The cross passage of a brass padlock is drilled from one side, and its entry has to be closed for good and almost out of sight. The entry is a bored seat of 9 mm diameter with a ledge 4.5 mm below the crown of the side; behind the ledge a 7.2 mm passage continues and must stay clear. The side is a cylinder of 18 mm radius, its axis parallel to the lock's height, and gets a brushed finish. No working load reaches this piece, but it must stay in through knocks and salt air. The maker needs 20,000 a year.

To vanish in a brushed brass side, the slug is brass too: C260, which heads well from wire. A straight knurl of 9.1 mm over its crests bites into the 9 mm seat, so neither glue nor thread is needed. The knurl is 3.5 mm long. Its first 0.5 mm tapers by 0.2 mm as a lead-in, which leaves 3 mm of grip.

The ledge sets the depth and keeps the slug out of the passage. Its outer end follows the 18 mm radius of the side. Forming that curve first would mean pressing it in at one exact angle; instead the slug goes in flat-ended, any way round, and is milled flush and brushed with the body. Finished, it is 4.5 mm long at the crown.

The part in CadQuery (millimetres):

```python
"""Plug."""

import cadquery as cq

WIDTH = 50
SIDE_R = 18
PLUG_D, PLUG_X, PLUG_KNURL_D, PLUG_KNURL_H = 9, 20.5, 9.1, 3.5  # its straight knurl, drawn at the crests, bites into the bored seat
PLUG_CHAMFER, PLUG_LEAD = 0.2, 0.5  # lead-in of the knurl

# Closes the ball passage: a knurled slug is pressed down to its ledge any way round, then milled flush and brushed with the body
plug = (
    cq.Workplane("XZ")
    .polyline([
        (0, 0),
        (PLUG_KNURL_D / 2 - PLUG_CHAMFER, 0),
        (PLUG_KNURL_D / 2, PLUG_LEAD),
        (PLUG_KNURL_D / 2, PLUG_KNURL_H),
        (PLUG_D / 2, PLUG_KNURL_H),
        (PLUG_D / 2, WIDTH / 2 - PLUG_X),
        (0, WIDTH / 2 - PLUG_X),
    ])
    .close()
    .revolve(360, (0, 0), (0, 1))
)
side = (
    cq.Workplane("YZ", origin=(0, 0, WIDTH / 2 - PLUG_X - SIDE_R))
    .circle(SIDE_R)
    .extrude(PLUG_D, both=True)
)

result = plug.intersect(side)
```
